A round satellite antenna, 32 mm across and 13 high, has to sit in the back of a drone with its top level with the crown, and this part holds it and closes the hole around it. On the antenna's axis, the curved shell is 1.4 mm thick and has a 36 mm hole; glass tape inside the shell is cut away to a 44 mm circle. The antenna's 6 mm cable outlet points downward from the middle of its base. The antenna weighs 24 g, the aircraft pulls up to 3 g, and rain runs over the joint. One is needed per aircraft, 100 a year.

The load is under 1 N, so fit and sealing decide the shape. The top has to follow a double-curved shell, which a turned cup can't do. I sinter it in PA12, where that curve costs nothing and 100 a year need no tool.

The outside is 43 mm across. That laps the shell by 3.5 mm all round the 36 mm hole for the glue, and still fits inside the 44 mm circle in the tape. The top face is cut to the inside of the shell, less a 0.15 mm glue line.

The bore is 32.3 mm, which leaves 0.15 mm round the antenna for glue. The glue holds the antenna and must fill the gap all round, or rain runs through it and out of the hole in the floor into the fuselage. The floor lies 13 mm below the antenna's top, so the antenna finds its height by resting on it. It is 2 mm thick, with a 10 mm hole that gives the cable outlet 2 mm of room on each side.

CAD program (CadQuery, mm):

```python
"""Rear antenna cup, drawn in its place in the aircraft.

x runs aft from the nose and z up from the ground. The antenna's axis stands upright at x = 896, y = 0, and its top lies at z = 241.
"""

import math
import cadquery as cq

BOND = 0.15  # glue line
FUSELAGE = [  # station, half width, keel, crown, widest line, fullness above and below (2 is an ellipse)
    (0, 0, 141, 141, 141, 2, 2),
    (9, 28, 123, 165, 142, 2.1, 2.1),
    (35, 54, 105, 189, 145, 2.2, 2.2),
    (84, 79, 94, 214, 151, 2.4, 2.2),
    (150, 91, 89, 237, 158, 2.5, 2.2),
    (250, 95, 85, 255, 166, 2.5, 2.2),
    (416, 95, 86, 258, 171, 2.5, 2.2),
    (550, 91, 90, 256, 175, 2.5, 2.2),
    (680, 77, 103, 249, 181, 2.4, 2.2),
    (815, 59, 129, 244, 189, 2.3, 2.1),
    (950, 41, 158, 239, 199, 2.1, 2),
    (1080, 29, 176, 234, 205, 2, 2),
    (1193, 22.5, 186.5, 231.5, 209, 2, 2),
]
TAIL_END = FUSELAGE[-1][0]
WALL = 1.4
LINER = WALL + BOND  # what is bonded inside stands this far in from the outside
ANTENNAS = [(425, 261, 33), (896, 241, 36)]  # station, top and hole of the two satellite antennas
ANTENNA_D, ANTENNA_H = 32, 13


def smooth(rows, t):
    """The values at t on curves that pass through the rows (t, values...) and never overshoot them."""
    t = min(max(t, rows[0][0]), rows[-1][0])
    k = min(sum(r[0] <= t for r in rows), len(rows) - 1) - 1
    rate = lambda i: [(v - u) / (rows[i + 1][0] - rows[i][0]) for u, v in zip(rows[i][1:], rows[i + 1][1:])]
    slope = lambda i: [2 * p * q / (p + q) if p * q > 0 else 0 for p, q in zip(rate(max(i - 1, 0)), rate(min(i, len(rows) - 2)))]
    h = rows[k + 1][0] - rows[k][0]
    s = (t - rows[k][0]) / h
    return [(1 + 2 * s) * (1 - s) ** 2 * a + s * (1 - s) ** 2 * h * p + s * s * (3 - 2 * s) * b + s * s * (s - 1) * h * q for a, b, p, q in zip(rows[k][1:], rows[k + 1][1:], slope(k), slope(k + 1))]


def oval(x, half, bottom, top, mid, above, below):
    """A section across x: two superelliptic arches that meet at the widest line."""
    edges = []
    for high, power in ((top - mid, above), (bottom - mid, below)):
        turns = [k * math.pi / 400 for k in range(401)]
        fine = [cq.Vector(x, half * math.copysign(abs(math.cos(t)) ** (2 / power), math.cos(t)), mid + high * (math.sin(t) ** (2 / power) if 0 < k < 400 else 0)) for k, t in enumerate(turns)]
        run = [0]
        for a, b in zip(fine, fine[1:]):
            run.append(run[-1] + (b - a).Length)
        points = [fine[0]]
        for k in range(1, 12):
            s = run[-1] * k / 12
            i = sum(r <= s for r in run) - 1
            points.append(fine[i] + (fine[i + 1] - fine[i]) * ((s - run[i]) / (run[i + 1] - run[i])))
        points.append(fine[-1])
        ways = [cq.Vector(0, 0, way * math.copysign(run[-1] / 12, high)) for way in (1, -1)]
        edges.append(cq.Edge.makeSpline(points, tangents=ways, parameters=list(range(13)), scale=False))
    return cq.Wire.assembleEdges(edges)


def girth(rows, x, inset=0.0):
    """The sizes of a round-nosed body at x, taken inset inside its skin."""
    table = [(math.sqrt(r[0]), *r[1:]) for r in rows]
    near = [(smooth(table, math.sqrt(max(x + inset * math.sin(a), 0))), inset * math.cos(a)) for a in (k * math.pi / 24 for k in range(-11, 12))]
    inner, outer = (min, max) if inset >= 0 else (max, min)
    return inner(s[0] - h for s, h in near), outer(s[1] + h for s, h in near), inner(s[2] - h for s, h in near), *near[11][0][3:]


def stations(first, last, count):
    """Stations that crowd toward a round nose."""
    return [first + (last - first) * ((k + 0.6) / (count + 0.6)) ** 2 for k in range(count + 1)]


def hull_sections(inset):
    return [oval(x, *girth(FUSELAGE, x, inset)) for x in stations(max(inset, 0), TAIL_END + 2 * bool(inset), 40)]


def hull(inset=0.0):
    """The fuselage as one solid; with an inset, a room that runs out of the tail."""
    return cq.Workplane(obj=cq.Solid.makeLoft(hull_sections(inset)))


def cup(x, top, hole, d):
    floor = top - ANTENNA_H
    pocket = cq.Workplane("XY", origin=(x, 0, floor)).circle(d / 2 + BOND).extrude(30)
    outlet = cq.Workplane("XY", origin=(x, 0, floor - 2)).circle(10 / 2).extrude(2)
    return (
        cq.Workplane("XY", origin=(x, 0, floor - 2))
        .circle((hole + 7) / 2)
        .extrude(30)
        .intersect(hull(LINER))
        .cut(pocket)
        .cut(outlet)
    )


result = cup(*ANTENNAS[1], ANTENNA_D)
```
